We need the flange by which a high-vacuum pump hangs under its customer's gate valve; 300 a year.

The valve's side is JIS B 2290 VG250: outside 350 mm, 16 mm thick, 12 holes of 15 mm on a 320 mm circle, the first at 15 degrees. A V275 O-ring (272 x 6 mm) lies in a groove from 275 to 291 mm in your upper face; the valve's face is flat. Below, your part joins a stainless vessel shell, outside 266 mm and inside 262 mm, vacuum-tight and for good. Don't narrow the shell's bore, since every millimetre costs pumping speed.

The pump weighs about 30 kg. Atmosphere presses the joint shut in use, but during thawing the vessel may reach 30 kPa gauge. The inside sees high vacuum and 70 °C. People handle the rim.

The flange must carry little and seal well. At 30 kPa over the 291 mm groove the joint is pushed apart by 2.0 kN; with the pump's weight that is about 190 N a bolt.

I choose 304, which welds to the shell. A ring is cut from plate, turned, then drilled in a jig. Turning also leaves the lay of the seal face running round with the O-ring.

The groove is 4.5 mm deep, which squeezes the 6 mm cord by 25%. The bore is 262 mm, flush with the shell. From below, a socket of 266.4 mm and 8 mm depth takes the shell with 0.2 mm of play a side, enough for a rolled edge, and its 2.2 mm shelf sets the height for welding. Between the corners of socket and groove 5.5 mm of metal remains.

Rims and bolt holes have 0.5 mm chamfers, so they don't cut hands.

CAD program (CadQuery, mm):

```python
"""Inlet flange."""

import cadquery as cq

GAP = 0.4  # play where pipe and cut, rolled or spun edges are welded or soldered
EDGE_BREAK = 0.5  # on cut edges that a hand meets
INLET_D = 350
INLET_T = 16
INLET_PCD = 320
INLET_HOLE = 15
INLET_HOLES = 12
GROOVE_ID, GROOVE_OD, GROOVE_DEPTH = 275, 291, 4.5
BOLT_START = 15
SHELL_D = 266
SHELL_T = 2
SHELL_IN = 8
SHELL_ID = SHELL_D - 2 * SHELL_T

top = cq.Workplane("XY")
bottom = cq.Workplane("XY", origin=(0, 0, -INLET_T))

# Ring with the seat for the shell, its rims chamfered before the groove is cut
flange = (
    bottom.circle(INLET_D / 2).circle(SHELL_ID / 2).extrude(INLET_T)
    .copyWorkplane(bottom)
    .circle((SHELL_D + GAP) / 2).cutBlind(SHELL_IN)
    .faces("<Z or >Z").edges().chamfer(EDGE_BREAK)
)

# Groove
flange = (
    flange.copyWorkplane(top)
    .circle(GROOVE_OD / 2).circle(GROOVE_ID / 2).cutBlind(-GROOVE_DEPTH)
)

# Bolt holes, chamfered at both ends
flange = (
    flange.copyWorkplane(top)
    .polarArray(INLET_PCD / 2, BOLT_START, 360, INLET_HOLES)
    .hole(INLET_HOLE)
    .edges(cq.selectors.RadiusNthSelector(0)).chamfer(EDGE_BREAK)
)

result = flange
```
